Please design the front corner post of an indoor 10 kV switchgear cell. There is one on each side, 600 a year. Measure x from the cell's centre line, y back from the frame's front face and z from the ground.

The post stands between the floor's top at z = 4 and the roof's underside at 1,697. The side sheet lies against it at x = 447.5. Everything inside x = 400 belongs to the breaker truck, and side members start behind the post at y = 60. A head rail meets it at x = 400.

The right sheet comes off for service, with M5 screws at y = 30, z = 100, 600, 1,100 and 1,560. Bolts to the next cell need 13 mm holes at y = 30, z = 150 and 1,620. Hinge eyes sit on the front at x = 405 to 419, near z = 280 and 1,460. They carry a 20 kg door, 578 wide.

The post has to fill the corner between x = 400 and 447.5 and offer flat faces on three sides. A channel does that in one piece. It is laser-cut from 3 mm S235, bent, tapped, welded into the frame and powder coated.

- **Web, 60 wide:** it lies against the side sheet. The channel opens toward the bay, so the bolts to the next cell can be reached from inside.
- **Flanges, 47.5 deep:** they end exactly at the truck's opening. The front one seats the hinge eyes, the rear one the side members.
- **Threads:** 3 mm gives M5 3 / 0.8 = 3.75 turns, enough for sheet screws without nuts.
- **Door:** it pulls on the upper hinge with only about 20 x 9.81 x 281 / 1,180 = 47 N.

All holes lie on the web's middle line, so one post fits both sides. On the left the M5 holes stay empty.

The model, in CadQuery:

```python
"""Front post, drawn lying down: x is the height above the ground, y = 0 the web's middle line, z = 0 the web's face against the side sheet."""

import cadquery as cq

WIDTH = 900
BODY_H = 1700
HALF = WIDTH / 2
SIDE_T = 2.5
FRAME_T = 3
PLATE_T = 4
INSIDE, FLOOR, CEILING = HALF - SIDE_T, PLATE_T, BODY_H - FRAME_T
POST_W = 60
OPENING = 400
ROW_HOLE, ROW_HOLE_Z = 13, (150, 1620)  # bolts to the next cell
SIDE_SCREW_Z = (100, 600, 1100, 1560)
SIDE_SCREW_D = 5


def channel(reach, web, flange, t=FRAME_T):
    """A bent channel along x, its web on z = 0 and its flanges toward -z."""
    length = reach[1] - reach[0]
    outer = (
        cq.Workplane("XY", origin=(reach[0], 0, -flange))
        .box(length, web, flange, centered=(False, True, False))
        .edges("|X and >Z")
        .fillet(2 * t)
    )
    inner = (
        cq.Workplane("XY", origin=(reach[0], 0, -flange))
        .box(length, web - 2 * t, flange - t, centered=(False, True, False))
        .edges("|X and >Z")
        .fillet(t)
    )
    return outer.cut(inner)


def post(opening):
    return (
        channel((FLOOR, CEILING), POST_W, INSIDE - opening)
        .copyWorkplane(cq.Workplane("XY"))
        .pushPoints([(z, 0) for z in SIDE_SCREW_Z])
        .hole(SIDE_SCREW_D, FRAME_T)
    )


result = (
    post(OPENING)
    .copyWorkplane(cq.Workplane("XY"))
    .pushPoints([(z, 0) for z in ROW_HOLE_Z])
    .hole(ROW_HOLE, FRAME_T)
)
```
